Line pressure on a shut 4-inch ball valve pushes the ball along the pipe. This part passes the push from one trunnion bearing to the shell. Distances are from the ball centre.

- Bearing: a bought bush, 50 × 55 × 20 mm, pressed in, on the shaft axis, which is square to the pipe.
- Trunnion: ends at 79 mm. The ball's cheek is at 58 mm, with a 1.5 mm washer on it.
- Shell: a round cavity of radius 85 mm about the pipe axis, closed at both ends by flat ledges 38 mm either way along the pipe. The ledges reach from radius 70 to 85 mm.
- The part slides in along the pipe with the ball and must not turn with it.
- Load: 27.3 kN along the pipe, either way.
- Corrosive liquid; 800 a year, two per valve.

A block that fills the space between the ledges needs no screws: the ledges take the load and its flat ends stop it turning. It is cut from 316 plate, then milled and bored, since a sawn or burnt edge is too rough for either fit.

It is 75.9 mm along the pipe, 0.1 mm less than the gap, and 20 mm thick like the bush. The inner face at 59.7 mm leaves the washer 0.2 mm of play. Across the pipe it is 100 mm wide, with its outer flanks rounded to R84.95 so that the cavity centres it.

The ledges back it from 70 mm outward at the middle, which is level with the middle of the bush, and over its full thickness near the ends. Along the load 10.4 mm of metal stands beside the 55 mm bore. Pressure in that bore is 27.3 kN / (55 × 20) = 25 MPa.

CAD program (OpenSCAD, mm):

```openscad
// Trunnion plate.

$fn = 96;

PLAY = 0.05;  // off the shaft of a running or slip fit
CAVITY_R = 85;
LEDGE = 38;
BALL_FLAT = 58;
TRUNNION_D = 50;
SHEET_T = 1.5;
PLATE_IN = BALL_FLAT + SHEET_T + 0.2;
PLATE_W = 100;
PLATE_H = 2 * (LEDGE - PLAY);
TRUNNION_BUSH = [TRUNNION_D, 55, 20];
PLATE_OUT = PLATE_IN + TRUNNION_BUSH[2];

eps = 0.01;

module cavity() {
    rotate([90, 0, 0])
        cylinder(r = CAVITY_R - PLAY, h = 2 * LEDGE, center = true, $fn = 360);
}

module plate() {
    intersection() {
        translate([0, 0, PLATE_IN])
            linear_extrude(PLATE_OUT - PLATE_IN)
                difference() {
                    square([PLATE_W, PLATE_H], center = true);
                    circle(d = TRUNNION_BUSH[1], $fn = 192);
                }
        cavity();
    }
}

plate();
```
